The top of a processor cooler's housing has to be closed over dry electronics, and this is the face that people see when they open the server. The housing is a rectangle of 71.6 x 81.6 mm with 2.1 mm chamfered corners and 1.8 mm walls. Measured from its centre, it has M2.5 threads, 7 mm deep, at (±32.3, ±37.3), for countersunk screws 8 mm long. No liquid or pressure reaches the part, only handling.

With only handling to bear, a flat sheet is enough: 5052-H32 aluminium, 2 mm thick, cut by laser to the housing's own outline so that the edges run flush.

The thickness follows from the screws. A 5.5 mm countersink at 90° down to a 2.9 mm hole is 1.3 mm deep, which leaves a land of 0.7 mm under it. The 4.7 mm heads then sit flush with the surface, and the 8 mm screws reach 6 mm into the housing, short of the thread's end.

The holes are drilled and countersunk in a jig. After that the sheet is brushed lengthwise on a belt, which also removes marks from the earlier steps, and anodised black.

CAD program (FreeCAD, mm):

```python
"""Lid."""

import FreeCAD as App
import Part
from FreeCAD import Vector

BOX_W = 71.6
BOX_L = 81.6
BOX_CHAMFER = 2.1
LID_T = 2
CORNER_INSET = 3.5
CORNERS = [(i * (BOX_W / 2 - CORNER_INSET), j * (BOX_L / 2 - CORNER_INSET)) for i, j in ((-1, -1), (1, -1), (1, 1), (-1, 1))]
CLEAR_D = 2.9
SINK_D = 5.5


lid = Part.makeBox(BOX_W, BOX_L, LID_T, Vector(-BOX_W / 2, -BOX_L / 2, -LID_T))
upright = [e for e in lid.Edges if e.BoundBox.ZLength > LID_T / 2]
lid = lid.makeChamfer(BOX_CHAMFER, upright)

for x, y in CORNERS:
    lid = lid.cut(Part.makeCylinder(CLEAR_D / 2, LID_T, Vector(x, y, -LID_T)))
    # 90 degree countersink: as deep as its radius
    lid = lid.cut(Part.makeCone(0, SINK_D / 2, SINK_D / 2, Vector(x, y, -SINK_D / 2)))

result = lid
Part.show(result)
```
